This part joins a mill's table to two uprights that carry a tilting cradle. Datum: table top z = 0, x along the tilt axis, y across, origin midway.

- Upright feet: 115 × 175 mm, inner ends at x = ±282, undersides at z = 117. The +x foot stands on a 0.5 mm shim. Each has four M10 threads, 23 deep, at x = ±297 and ±382, y = ±52. The −x foot also takes 10 mm dowels at those x, y = 0.
- Cradle: sweeps radius 185 about z = 241.3, for |x| < 272.
- Table: 16 mm T-slot along y = 0, for 15.86 mm keys and M14 studs; toe clamps at the sides.
- A sheet box beyond x = 397 reaches y = −165, z = 2, and needs shielding from the inboard side.
- A splash guard and two cable saddles go on the front (−y), with M4 screws: the guard's at x = 0 and ±241, z = 48, the saddles' at x = ±225, z = 27.

It carries 180 kg and 285 Nm about x, in coolant and chips. We need 300 a year.

Two high feet and a low middle suit a casting, so this is one piece of sand-cast iron, stress relieved before machining. The trough floor lies at z = 48.5, which leaves 7.8 mm under the cradle. Two pockets 7.5 mm deeper collect chips and coolant, each with a 20 mm drain. A keel 100 mm wide keeps 34 mm of iron below them.

Foot screws enter from below, in counterbores 47 mm deep. An M10 × 90 then grips 70 mm and has 20 mm of thread. If one foot took all 285 Nm, its screws 104 mm apart would see 1.4 kN each, which is little for M10.

The +x seat is machined 0.5 mm lower for the shim. One slot along the sole takes both keys. Stud nuts sit sunk in the trough at x = ±258, and side pockets take toe clamps. A lug at the +x end shields the box. The mould parts at y = 0, and the cast faces that run along y have 1° of draft, 3° in the side pockets.

CAD program (CadQuery, mm):

```python
"""Base."""

import math
import cadquery as cq

HALF, INNER, LENGTH = 87.5, 282, 115                     # castings' half width; uprights' inner face and length
OUTER = INNER + LENGTH
JOINT_Z = 117
STOCK = 5
DRAFT = 1
BEAM_Z, ARCH_Z, ARCH_X, FOOT_X = 54.5, 18.5, 245, 278
TROUGH, TROUGH_Z = (-276, 276, -50, 50, 20), 48.5        # milled into the beam, 8 below the cradle's sweep
TRAY_X, TRAY_L, TRAY_W, TRAY_Z, KEEL_Z = 120, 200, 70, 41, 7   # two drained pockets in it take the chips; a keel stiffens it
LUG_X, LUG_Y, LUG_Z = 352, -168, 90
KEY_H = 10
KEY_X = 340
KEY_SLOT = 15.88
PIN_FIT = 0.01
EDGE_BREAK = 0.5
SHIM = 0.5                                               # under the +x upright, picked at assembly to set its height


def both(*values):
    return [s * v for v in values for s in (-1, 1)]


FOOT_DOWELS = (15, 100)                                  # from the uprights' inner face
BASE_HOLES = [(x, y) for y in both(52) for z in FOOT_DOWELS for x in both(INNER + z)]
KEY_TAPS = [(x, 0) for x in both(KEY_X)]
GUARD_TAPS = [(x, 48) for x in (-241, 0, 241)]
ANCHOR_TAPS = [(x, 27) for x in both(225)]               # for the cable saddles, behind the guard


def base_holes(body):
    """Only the -x upright is dowelled: the +x one is shimmed and shifted into line with it, and then screwed tight."""
    def level(z, up=1):
        return cq.Workplane(cq.Plane((0, 0, z), (1, 0, 0), (0, 0, up)))

    return (
        body
        .copyWorkplane(level(0, -1)).pushPoints(BASE_HOLES).cboreHole(11, 18, 47, JOINT_Z)
        .copyWorkplane(level(KEY_H / 2, -1)).pushPoints(KEY_TAPS).cboreHole(5, 6, 15, 18)            # M6
        .copyWorkplane(cq.Workplane("XZ", origin=(0, -HALF, 0)))
        .pushPoints(GUARD_TAPS + ANCHOR_TAPS).cboreHole(3.3, 4, 9, 12)                               # M4
        .copyWorkplane(level(JOINT_Z)).pushPoints([(-INNER - z, 0) for z in FOOT_DOWELS]).hole(10 - PIN_FIT, 16)
        .copyWorkplane(level(TROUGH_Z)).pushPoints([(x, 0) for x in both(258)])
        .cboreHole(15.5, 32, 18.5, TROUGH_Z)                                                         # M14 stud and nut of a T-slot 16
        .copyWorkplane(level(TRAY_Z)).pushPoints([(x, 0) for x in both(TRAY_X)]).hole(20, TRAY_Z)    # drains
    )


def rounded(x0, x1, y0, y1, r):
    return (
        cq.Sketch()
        .push([((x0 + x1) / 2, (y0 + y1) / 2)])
        .rect(abs(x1 - x0), abs(y1 - y0))
        .reset().vertices().fillet(r).reset()
    )


BASE_POCKETS = [(TROUGH, TROUGH_Z)] + [((x - TRAY_L / 2, x + TRAY_L / 2, *both(TRAY_W / 2), 25), TRAY_Z) for x in both(TRAY_X)]


def base_casting():
    end, top = OUTER + STOCK, JOINT_Z + STOCK
    half = [(ARCH_X, ARCH_Z), (FOOT_X + 6, -STOCK), (end, -STOCK), (end, top), (INNER - 1.5, top), (INNER - 1.5, BEAM_Z)]
    points = half + [(-x, z) for x, z in half[::-1]]
    outline = cq.Wire.makePolygon([cq.Vector(x, z, 0) for x, z in points], close=True)
    outline = outline.fillet2D(24, [v for v in outline.Vertices() if ARCH_Z - 1 < v.Y < BEAM_Z + 1])
    face = outline.offset2D(-HALF * math.tan(math.radians(DRAFT)), "intersection")[0]
    face = face.moved(cq.Location(cq.Vector(0, 0, HALF)))
    beam = cq.Solid.makeLoft([outline, face]).moved(cq.Plane.named("XZ").location)
    body = cq.Workplane(obj=beam).faces("<Y").edges().fillet(2.5)

    # keel, and pads under the hold-down bolts
    ribs = [rounded(*both(ARCH_X + 10), KEEL_Z, ARCH_Z + 8, 4)]
    ribs += [rounded(s * (ARCH_X - 3), s * (FOOT_X + 12), -STOCK, ARCH_Z + 8, 4) for s in (-1, 1)]
    for rib in ribs:
        body = body.union(cq.Workplane("XZ").placeSketch(rib).extrude(50, taper=DRAFT))

    # pockets for toe clamps
    clamps = (
        cq.Workplane("ZX", origin=(0, -HALF, 0))
        .pushPoints([(34, x) for x in both(311)])
        .slot2D(55, 22, 90)
        .extrude(18, taper=3)
        .faces(">Y").edges().fillet(4)
    )
    body = body.cut(clamps)
    body = body.union(body.mirror("XZ"))

    # lug that shields the scale box
    lug = (
        cq.Workplane("XZ", origin=(0, 3 - HALF, 0))
        .placeSketch(rounded(LUG_X - 1.5, end - 1.6, 1.6 - STOCK, LUG_Z + 1.5, 2))
        .extrude(3 - LUG_Y - HALF, taper=DRAFT)
    )
    corner = (
        cq.Workplane("YZ")
        .polyline([(LUG_Y, LUG_Z - 26), (LUG_Y + 24, LUG_Z + 6), (LUG_Y, LUG_Z + 6)])
        .close()
        .extrude(end)
    )
    return body.union(lug).cut(corner)


def base_edges(body):
    """The cut edges that a hand meets: round both ends, the trough and its pockets."""
    x0, x1, y0, y1, _ = TROUGH
    low, high = (x0 - 0.5, y0 - 0.5), (x1 + 0.5, y1 + 0.5)
    walls = cq.selectors.BoxSelector((*low, TROUGH_Z - 0.5), (*high, JOINT_Z), boundingbox=True)
    rim = cq.selectors.BoxSelector((*low, TROUGH_Z + 1), (*high, JOINT_Z), boundingbox=True)
    x, y = TRAY_X + TRAY_L / 2 + 1, TRAY_W / 2 + 1
    trays = cq.selectors.BoxSelector((-x, -y, TROUGH_Z - 0.5), (x, y, TROUGH_Z + 0.5), boundingbox=True)
    return (
        body.faces("<X").edges().vals()
        + body.faces(">X").edges().vals()
        + body.faces(walls).edges(rim).vals()
        + body.edges(trays).vals()
    )


body = (
    base_casting()
    .intersect(cq.Workplane().box(2 * OUTER, -4 * LUG_Y, JOINT_Z, centered=(True, True, False)))
    .cut(cq.Workplane().box(2 * OUTER, KEY_SLOT, KEY_H))
    # room for the foot shim
    .cut(cq.Workplane(origin=(OUTER, 0, JOINT_Z)).box(OUTER, 4 * HALF, 2 * SHIM))
)
for outline, floor in BASE_POCKETS:
    body = body.cut(
        cq.Workplane(origin=(0, 0, JOINT_Z)).placeSketch(rounded(*outline)).extrude(floor - JOINT_Z)
    )
body = body.newObject(base_edges(body)).chamfer(EDGE_BREAK)

result = base_holes(body)
```
